Two trailing arms, one for each drive wheel of an indoor robot, swing independently on this shaft, which itself stands still. Measured from its middle, a fixed block reamed to 14.3 mm reaches from 94.5 to 126.3 mm on each side, with an M5 set screw from below. Outside each block runs an arm 29.0 mm wide over its bronze bushes, bored 14.37 mm, which needs 0.2 mm of play at each face. A washer 18 mm across must keep the arm on. The arms swing less than 5° each way, thousands of times a day, in floor dust. Tyre load, thrust and side scrub together bend the shaft by up to 50 N m beside a block. The yearly need is 300.

Constant small swings in dust wear a soft pin, so I take ground, hardened shafting of 14.287 mm. Its ground surface is the bearing surface: it has 0.08 mm of play in the bushes and slides into the blocks with 0.01 mm. Nothing on the diameter is machined.

The section modulus is 286 mm³, so 50 N m gives 175 MPa, which is low for this steel.

The length follows from the stack: 126.3 + 29.0 + 0.4 = 155.7 mm to each side, or 311.4 mm in all. The washers then clamp on the shaft's ends and leave the arms free. Each end is faced to set that length, chamfered 0.5 mm to enter the bushes, and tapped M6, 14 mm deep, for the washer's screw. One plain shaft through both blocks also keeps the two arms in line.

The part in build123d (millimetres):

```python
"""Pivot shaft. It stands still in both blocks. Each arm swings on it by itself, behind a washer and a screw."""

from build123d import *

ARM_X = 141
ARM_T = 25
BUSH_FLANGE = (22, 2)
END_PLAY = 0.2
BUSH_X = ARM_T / 2 + BUSH_FLANGE[1]
SHAFT_D = 14.287
SHAFT_L = 2 * (ARM_X + BUSH_X + END_PLAY)
SHAFT_THREAD = 14
HANGING = (Align.CENTER, Align.CENTER, Align.MAX)
FLIP = Rot(0, 180, 0)


def bores(places, d, depth):
    """Holes in the open part, from each place along its -z."""
    with Locations(*places):
        Cylinder(d / 2, depth, align=HANGING, mode=Mode.SUBTRACT)


with BuildPart() as shaft:
    Cylinder(SHAFT_D / 2, SHAFT_L)
    chamfer(shaft.edges().filter_by(GeomType.CIRCLE), 0.5)
    bores([end * Pos(0, 0, SHAFT_L / 2) for end in (FLIP, Location())], 6, SHAFT_THREAD)

result = shaft.part
```
